Please design the sound lining for the panel above each double door of a diesel generator house. The set may make 85 dB(A) at 7 m.

The panel is a steel tray, open toward the engine. Inside its flanges it is 1,568 mm long, 314 mm high and 76 mm deep. Heights below are from the inside of the bottom flange, depths from the inside of the skin.

- Five 6.3 mm screws come through the skin at height 49 mm and stand 12 mm into the tray.
- Two screw heads on each end flange stand 5.2 mm inward, at depth 43 mm.
- After the lining is in, a roof screw is entered upward through the top flange at mid-length, also at depth 43 mm. It is 21.2 mm long with its head.

Outdoor air reaches 40 °C. A bare exhaust pipe passes 0.4 m from the nearest lining. There are four panels per set and 300 sets a year, so 1,200 linings.

A plain foam slab, 1,522 x 237 x 50 mm, is glued to the skin. Foam absorbs sound inside the house and weighs little on a 2 mm panel. The slab is rectangular, so it is sawn from stock and needs no tool at 1,200 a year.

The screws set its edges:

- The lower edge is at 54 mm. The row of screws at 49 mm has a radius of 3.15 mm, which leaves 1.9 mm clear. A lower edge would be lifted off the skin by their tips.
- The top edge stops 23 mm below the top flange. The roof screw is 21.2 mm long with its head, so it can still be stood in the gap and turned from the side with a flat spanner.
- Each end stops 23 mm from its flange, well clear of the 5.2 mm screw heads.

The slab covers about three quarters of the skin between the flanges.

The exhaust pipe 0.4 m away is the weak spot. The foam must be a flame-retardant grade, and its surface temperature there has to be measured at full load.

CAD program (build123d, mm):

```python
"""Header lining, in its place in the tray.

x, y and z start at the outer faces of the left end flange (seen from outdoors), the skin and the bottom flange.
The brief measures from the inner faces, so its heights and depths are 2 mm less.
"""

from build123d import *

SHEET = 2  # 14 gauge
TANK_H = 630
BASE_H = 220
BASE_Z = TANK_H + BASE_H
WALL_TOP = 3400
OPENING_W = 1572
OPENING_H = 2150
SILL_H = 82
OPENING_Z = BASE_Z + SILL_H
HEADER_Z = OPENING_Z + OPENING_H
HEADER_H = WALL_TOP - HEADER_Z
LINING_T = 50
LINING_EDGE = 25
DRIP_SCREW_Z = 3133
ADD = Mode.ADD


def block(x0, x1, y0, y1, z0, z1, mode=ADD):
    with Locations(((x0 + x1) / 2, (y0 + y1) / 2, (z0 + z1) / 2)):
        Box(abs(x1 - x0), abs(y1 - y0), abs(z1 - z0), mode=mode)


width = OPENING_W
height = HEADER_H
bottom = DRIP_SCREW_Z - HEADER_Z + 5
t = LINING_T

with BuildPart() as slab:
    block(LINING_EDGE, width - LINING_EDGE, SHEET, SHEET + t, bottom, height - LINING_EDGE)

result = slab.part
```
